Design the piece that joins a robot's roll reducer to its forearm tube. Measured forward from the reducer's output face: the output disc is 96.96 mm across, with a 0.5 mm chamfer round its edge and twelve M5 threads on a 72 mm circle; its 44 mm input shaft stands 1 mm proud, and the fixed housing around the disc stands 1 mm back. The tube's 130 mm flange seats at 18 mm, with a spigot 89.96 mm across and 2.5 mm long and six M6 clearance holes on a 110 mm circle. A lip seal for a 130 mm shaft sits between 5 and 15 mm. A 32 mm cable liner is bonded in the centre and ends at 15 mm. The joint passes 170 N m of torque at peak and about 190 N m of bending, and turns at 360°/s in grease. 30 a year.

One disc has to centre two parts, carry two screw circles and serve as a seal's running surface. I turn it from C45 bar, because an aluminium rim would wear under the lip, then drill it. Turning alone leaves a fine spiral that would carry grease past the lip, so the rim is then plunge-ground to 130 mm, at Ra 0.2 to 0.8 µm. Its 0.5 mm front chamfer narrows the end only to 129 mm, too little to spread the lip, so the seal goes on over a mounting sleeve.

On the reducer side, a recess 97 mm across and 0.8 mm deep centres on the output disc; its rim clears the fixed housing by 0.2 mm. The disc's chamfer leaves only 0.3 mm of that depth to centre on, so the recess's mouth may be broken by 0.1 mm at most. The middle is relieved by 1.5 mm, so the proud input shaft turns free with 0.5 mm to spare. On the tube side, a 90 mm recess, 3 mm deep, takes the spigot.

The M5 heads sink to 8 mm above the output face and stay below the recess's floor. Bending adds 4 x 190 / (12 x 0.072) = 880 N to the most loaded M5, far below its preload. The six M6 threads lie outside the M5 circle, where the rim is 18.8 mm thick and has the grease of the lip seal behind it. Threads right through would let that grease creep out along the screws, so they are blind: 14 mm deep, for screws that reach in 13 mm. Their core holes are 16 mm deep, which leaves 2.8 mm of rim for the drill's 1.5 mm point. The 32.1 mm bore leaves a thin gap for the liner's bond.

CAD program (CadQuery, mm):

```python
"""Forearm hub."""

import cadquery as cq

CLEAR = {2: 2.4, 3: 3.4, 4: 4.5, 5: 5.5, 6: 6.6, 8: 9, 10: 11, 12: 13.5, 16: 17.5}
SINK = {3: 6.5, 4: 8.5, 5: 9.5, 6: 11.5, 8: 15, 10: 18, 12: 21, 16: 32}
LEAD_IN = 0.5
WAVE = {32: dict(od=147, ft=11, pcd=132, m=5, body=115, depth=32.5, outz=25, proud=1, length=65.5, bore=36, shaft=44, out=97, opcd=72, on=12, om=5, ind=54, ipcd=45, im=4),
        20: dict(od=95, ft=8, pcd=84, m=3, body=74, depth=25.5, outz=19, proud=3.5, length=51.5, bore=21, shaft=26, out=62, opcd=46, on=8, om=4, ind=34, ipcd=27.5, im=3)}
LINER_D = 32
HUB_D = 130
HUB_T = 18
HUB_SCREW_R = 55

w, bore = WAVE[32], LINER_D / 2 + 0.05
# The rim is plunge-ground to HUB_D, Ra 0.2 to 0.8 um; the lip seal goes on over a mounting sleeve.
# The mouth of the recess for the reducer's disc is broken by 0.1 at most.
hub = (
    cq.Workplane("XZ")
    .polyline([
        (bore, 1.5), (24, 1.5), (24, 0), (w["out"] / 2, 0), (w["out"] / 2, -0.8),
        (HUB_D / 2 - 1, -0.8), (HUB_D / 2, 0.2), (HUB_D / 2, HUB_T - LEAD_IN),
        (HUB_D / 2 - LEAD_IN, HUB_T), (45 + LEAD_IN, HUB_T), (45, HUB_T - LEAD_IN),
        (45, HUB_T - 3), (bore, HUB_T - 3),
    ])
    .close()
    .revolve(360, (0, 0, 0), (0, 1, 0))
)

# The heads of the output screws seat at z = 8
hub = (
    hub.copyWorkplane(cq.Workplane("XY", origin=(0, 0, HUB_T - 3)))
    .polarArray(w["opcd"] / 2, 180 / w["on"], 360, w["on"])
    .cboreHole(CLEAR[5], SINK[5], HUB_T - 3 - 8)
)

top = cq.Workplane("XY", origin=(0, 0, HUB_T))
hub = (
    hub.copyWorkplane(top)
    .polarArray(HUB_SCREW_R, 0, 360, 6)
    .hole(6, 14)  # M6 threads, blind to keep the grease in
    .copyWorkplane(top)
    .polarArray(HUB_SCREW_R, 0, 360, 6)
    .hole(5, 16)  # their core holes
)

result = hub
```
